A removable deck closes the top of a fuselage behind the wing, and on each side something must join its edge to the hull and take its screws; four are needed a year. Both walls are 2.5 mm plastic in one plane: the hull ends at a height of 750 mm and the deck starts at 750.6. Measured aft from the frame in front, there are 207 mm to the next one, and the deck's two M4 screws come from outside at 112 and 192, at a height of 761; air suction pulls with some 11 N on each screw, and the deck comes off often for service.

The screws will be undone often, so their threads belong in metal and not in the plastic wall. A flat strip behind the seam does this: 178 × 32 × 4 mm in 6061-T6, laser cut, with two tapped M4 holes. Four millimetres give nearly six turns of thread, far more than 11 N needs.

The strip reaches from 738 to 770 mm in height. Its lower 12 mm are bonded inside the hull, and the upper part stands up behind the deck's edge, so it also lines up the two walls. The holes sit 7 mm above its middle, which leaves 9 mm to its top edge and about 10 mm to the deck's edge.

It starts 27 mm behind the front frame and ends 2 mm short of the rear one, so it drops in without fitting.

The part in CadQuery (millimetres):

```python
"""Rear sill. The origin is in the middle of one face; x runs aft and y up.

REAR_SILL and DECK_SCREWS_Y are measured aft from a point 528 mm ahead of the front frame's rear face."""

import cadquery as cq

SILL_T, SILL_H, SILL_MIDDLE, COVER_SCREW_Z = 4, 32, 754, 761
REAR_SILL = (555, 733)
DECK_SCREWS_Y = (640, 720)
SCREW_D = 4


def sill_bores(span, screws):
    return [(y - sum(span) / 2, COVER_SCREW_Z - SILL_MIDDLE) for y in screws]


REAR_SILL_BORES = sill_bores(REAR_SILL, DECK_SCREWS_Y)
length = REAR_SILL[1] - REAR_SILL[0]
width = SILL_H
thickness = SILL_T

result = (
    cq.Workplane("XY")
    .box(length, width, thickness, centered=(True, True, False))
    .faces(">Z")
    .workplane(origin=(0, 0, thickness))
    .pushPoints(REAR_SILL_BORES)
    .hole(SCREW_D)
)
```
